- Stands between the two friction discs of a servo motor's holding brake, so that each disc is gripped on both sides.
- Linings on both faces: rings 39.6 outside and 32 inside, centred on the shaft.
- It must slide along the shaft by a few tenths of a millimetre and must not turn. Three fixed round spacers, 4.4 mm in diameter, stand parallel to the shaft at radius 22.6, at 30, 150 and 270 degrees.
- A toothed hub, 21.5 mm over its teeth, turns through the middle.
- Housing bore round it: 51 mm.
- Pressed with 80 N. At a friction value of 0.35 the two faces bring 1.0 N m, or 44 N at the spacers' radius.
- Its thickness adds to the brake's stack, where the whole air gap is 0.2 mm.
- Dry, hot, with lining dust; 20,000 a year.

A flat plate with a bore and three notches is a plain stamping, here in DC01 steel from 1 mm strip. Both faces are ground to 0.9 mm, because an error in thickness goes straight into the 0.2 mm gap. Nickel plating protects the steel.

The notches are 4.65 mm wide and open at the rim. They leave 0.25 mm of play on the spacers, so the plate slides freely, and their flanks pass the 44 N on. Being open outward, they need no thin bridge of metal beyond the spacers.

The outside is 50 mm, which keeps 0.5 mm from the housing. The 24 mm bore clears the hub's teeth by 1.2 mm and stays well inside the linings' 32 mm, so the friction rings are fully backed on both sides.

CAD program (build123d, mm):

```python
"""Brake middle plate."""

from build123d import *

BRAKE_D = 50
BRAKE_SCREW_R, BRAKE_SCREW_ANGLES = 22.6, (30, 150, 270)
FIXED_BORE = 24
MIDDLE_T = 0.9
SPACER_D, SPACER_PLAY = 4.4, 0.25


def notched_outline(bore):
    """A plate that slides along the three spacers, which take its torque."""
    with BuildSketch() as outline:
        Circle(BRAKE_D / 2)
        Circle(bore / 2, mode=Mode.SUBTRACT)
        with PolarLocations(BRAKE_SCREW_R + 2, 3, BRAKE_SCREW_ANGLES[0]):
            SlotCenterToCenter(4, SPACER_D + SPACER_PLAY, mode=Mode.SUBTRACT)
    return outline.sketch


with BuildPart() as plate:
    extrude(notched_outline(FIXED_BORE), MIDDLE_T)

result = plate.part
```
